The low front opening of a warehouse robot needs a closure that also backs its rubber bumper. Sizes in mm: x from the middle, z from the floor.
- Frame flange behind: M5 nuts at x ±60 and ±170, z 122.
- Two frame stays touch its back at x ±94 to ±97, z 36 to 61.
- Bumper: 388 wide, z 36 to 61, 50 deep; M4 threads at x ±30 and ±150, z 48.5. Its plug is at x 58 and must be reachable by finger.
- A laser scanner, its axis 64.5 behind the back face, looks out at z 68 over 139 degrees.
- The cover's opening in front is 396 wide and reaches up to z 80.
- Keep 30 clear of the floor.
- A stalled robot pushes with 364 N.
- 150 a year.

The bumper's outer screws overhang the stays by 53 mm, so a full push there bends the sheet with 19 N m. Flat 3 mm sheet below the scanner slot would be far too weak. A lip folded forward under the bumper raises the section modulus to about 167 mm³, and the stress is 115 MPa. Aluminium 5052-H32 bears that and folds without cracking. At the bumper's very end the same push could bend the strip for good; that needs a test.

The lip is 388 mm wide, so it passes through the 396 mm opening, and its underside keeps the 30 mm floor clearance. The sheet behind is 420 mm wide and covers the opening's edges.

The scanner's slot is 380 x 14 mm. At the front face the beam spreads to 181 mm either side, inside the slot's 190. A 30 x 12 mm slot gives finger room round the plug. The piece is laser-cut, edge-brushed, folded and powder coated.

The model, in CadQuery:

```python
"""Apron."""

import math
import cadquery as cq

SKIRT_Z = 30
FRAME_END = 330.5
END_SCREWS, END_SCREW_Z = (-170, -60, 60, 170), 122
APRON_W, APRON_T, APRON_LIP = 420, 3, 9
SCAN_Z, SCAN_SLOT = 68, (380, 14)
BUMPER, BUMPER_Z, BUMPER_SCREWS, BUMPER_LEAD_X = (388, 25, 50), 48.5, (-150, -30, 30, 150), 58
CLEAR = {3: 3.4, 4: 4.5, 5: 5.5, 6: 6.6, 8: 9}

APRON = cq.Plane.named("XZ", origin=(0, -FRAME_END, 0))


def apron(cut_outs):
    """The dark insert behind a low opening. With its lip it is the bumper's beam, and bears on two stays."""
    foot = SKIRT_Z + 2 * APRON_T
    top = END_SCREW_Z + 12
    sheet = (
        cq.Workplane(APRON)
        .pushPoints([(0, (foot + top) / 2)])
        .rect(APRON_W, top - foot)
        .pushPoints([(x, END_SCREW_Z) for x in END_SCREWS])
        .circle(CLEAR[5] / 2)
        .pushPoints([(x, BUMPER_Z) for x in BUMPER_SCREWS])
        .circle(CLEAR[4] / 2)
        .pushPoints([(BUMPER_LEAD_X, BUMPER_Z)])
        .slot2D(30, 12)  # finger room round the bumper's plug
        .extrude(APRON_T)
        .cut(cut_outs)
    )

    # the bend and the lip, in section
    inner, outer = APRON_T, 2 * APRON_T
    bend_y = -FRAME_END - outer
    lip_y = bend_y - APRON_LIP
    c = math.sqrt(0.5)
    lip = (
        cq.Workplane("YZ", origin=(-BUMPER[0] / 2, 0, 0))
        .moveTo(-FRAME_END, foot)
        .threePointArc((bend_y + outer * c, foot - outer * c), (bend_y, SKIRT_Z))
        .lineTo(lip_y, SKIRT_Z)
        .lineTo(lip_y, SKIRT_Z + APRON_T)
        .lineTo(bend_y, SKIRT_Z + APRON_T)
        .threePointArc((bend_y + inner * c, foot - inner * c), (bend_y + inner, foot))
        .close()
        .extrude(BUMPER[0])
        .edges("|Z and <Y")
        .fillet(5)
    )
    return sheet.union(lip)


beam_slot = cq.Workplane(APRON).pushPoints([(0, SCAN_Z)]).slot2D(*SCAN_SLOT).extrude(APRON_T)

result = apron(beam_slot)
```
